- Turns the drive wheel of a driverless truck by a ring gear: module 2.5, 100 teeth, 20°, axis 150 from the pinion's.
- Datum: the shoulder of the gear motor's shaft, which points down.
- Shaft: 22 mm, ends 35.5 below the shoulder, M8 thread in its end. Its key is 6 wide, 31.5 long and reaches 13.5 from the axis.
- The ring's teeth lie from 16 to 44 below the shoulder.
- A stop lug sweeps past 46 below it; neither pinion nor its screw may reach that far.
- Motor and pinion go in together from above, through a 60 mm hole.
- Torque: 43 N m rated, 86 N m peak, reversing all day.
- 200 a year.

The centre distance leaves a pitch radius of 25, hence 20 teeth of module 2.5. Their tips measure 55 across and pass the 60 mm hole.

At peak torque the teeth carry 86 / 0.025 = 3,440 N. Over a 28 mm face that bends them with about 3,440 / (28 x 2.5 x 0.32) = 154 MPa. Steel 42CrMo4 takes this easily, and induction hardening protects the flanks, which wear in the same few places near straight ahead.

A hub of 40 x 16 carries the bore up to the shoulder. It lets the whole key bear: 86,000 / 11 / (2.5 x 31.5) = 99 MPa. The keyway is 6.06 wide, so the pinion slides on and seats properly.

The stop lug leaves no room for a screw head below the teeth. A counterbore of 29 x 8 takes washer and head, and still leaves 7 mm under the tooth roots. The blank is turned, then hobbed and broached.

The part in build123d (millimetres):

```python
"""Steering pinion. z runs up from its lower end, which lies 44 below the shaft's shoulder."""

import math
from build123d import *

Z = (0, 0, 1)
SIDES = (1, -1)
CUT = Mode.SUBTRACT


def polar(radius, angle, centre=(0, 0)):
    return centre[0] + radius * math.cos(math.radians(angle)), centre[1] + radius * math.sin(math.radians(angle))


def pair(half, middle=0):
    return middle + half, middle - half


MODULE = 2.5
PINION_TEETH = 20
FACE_W = 28
BACKLASH = 0.2
SERVO_SHAFT = 22
KEY_W = 6
KEY_TO = 13.8
KEYWAY_W = KEY_W + 0.06  # D10, the sliding fit of DIN 6885: the pinion passes over its key and seats on the shoulder
HUB_D = 40
HUB_L = 16
END_SINK = (29, 8)


def place(point, way=Z, x_dir=None):
    """A frame at point whose z axis runs along way."""
    return Plane(point, x_dir=x_dir, z_dir=way).location


def gear(teeth, backlash):
    """Involute teeth of 20 degrees, the first one on +x."""
    pitch = MODULE * teeth / 2
    base, root, tip = pitch * math.cos(math.radians(20)), pitch - 1.25 * MODULE, pitch + MODULE
    roll = lambda r: math.tan(math.acos(min(base / r, 1))) - math.acos(min(base / r, 1))
    half = lambda r: math.degrees((math.pi * MODULE / 2 - backlash) / (2 * pitch) + roll(pitch) - roll(r))
    radii = [max(base, root) + (tip - max(base, root)) * k / 4 for k in range(5)]
    edges = []
    for middle in (k * 360 / teeth for k in range(teeth)):
        for s in SIDES:
            edges.append(Edge.make_spline([Vector(polar(r, middle + s * half(r))) for r in radii]))
            if base > root:
                edges.append(Edge.make_line(polar(root, middle + s * half(root)), polar(base, middle + s * half(base))))
        edges.append(Edge.make_three_point_arc(*(polar(tip, middle + s * half(tip)) for s in (-1, 0, 1))))
        edges.append(Edge.make_three_point_arc(*(polar(root, middle + a) for a in (half(root), 180 / teeth, 360 / teeth - half(root)))))
    return Face(Wire(edges))


def block(xs, ys, zs, mode=Mode.ADD, radius=0):
    """A box between those limits; radius rounds its upright edges."""
    size = [max(v) - min(v) for v in (xs, ys, zs)]
    box = Solid.make_box(*size, Plane((min(xs), min(ys), min(zs))))
    add(box.fillet(radius, box.edges().filter_by(Axis.Z)) if radius else box, mode=mode)


def boss(diameter, length, points=((0, 0, 0),), way=Z, mode=Mode.ADD):
    """Cylinders that start at points and run along way."""
    with Locations(*(place(p, way) for p in points)):
        Cylinder(diameter / 2, length, align=(Align.CENTER, Align.CENTER, Align.MIN), mode=mode)


def bore(diameter, depth, points=((0, 0, 0),), way=Z):
    boss(diameter, depth, points, way, CUT)


with BuildPart() as part:
    extrude(gear(PINION_TEETH, BACKLASH), amount=FACE_W, dir=Z)
    boss(HUB_D, HUB_L, [(0, 0, FACE_W)])
    bore(SERVO_SHAFT, FACE_W + HUB_L)
    block((0, KEY_TO), pair(KEYWAY_W / 2), (0, FACE_W + HUB_L), CUT)
    bore(*END_SINK)

result = part.part
```
